A toothed-belt pulley on a servo motor needs a guide ring at each end, to stop the belt from walking off. The pulley is aluminium, with 32 grooves at 3 mm pitch, and 29.8 mm across its teeth; the grooves reach down to a diameter of 27.5 mm. At each end it has a turned step, 26 mm in diameter and 1.5 mm high. The outer 0.5 mm of that step is free to be formed over whatever sits on it.

On the pulley the belt's back runs at 32.3 mm diameter. It pushes sideways only lightly, at up to 7,000 rpm. The air is dry and indoor. Each product has two rings, so we need 8,000 a year.

This is a flat washer that must run true and have no sharp edge toward the belt. At 8,000 a year a small compound die pays. It pierces and blanks in one stroke, so bore and rim stay concentric. The material is DC01 strip, tumbled to take off the burr and zinc-plated against rust.

The bore is 26 mm, to sit on the step. It lies inside the groove bottoms at 27.5 mm, so the ring closes the ends of the grooves and bears on solid metal within them.

The outside is 35 mm. That stands (35 - 32.3) / 2 = 1.35 mm above the belt's back, so the belt can't climb over.

The thickness is 1 mm. On the 1.5 mm step this leaves the 0.5 mm lip that is staked over the ring.

The model, in CadQuery:

```python
"""Large pulley flange."""

import cadquery as cq

LARGE_FLANGE = (26, 35)
PULLEY_FLANGE_T = 1


def make_spacer(outside, bore, length):
    return cq.Workplane("XY").circle(outside / 2).circle(bore / 2).extrude(length)


result = make_spacer(*LARGE_FLANGE[::-1], PULLEY_FLANGE_T)
```
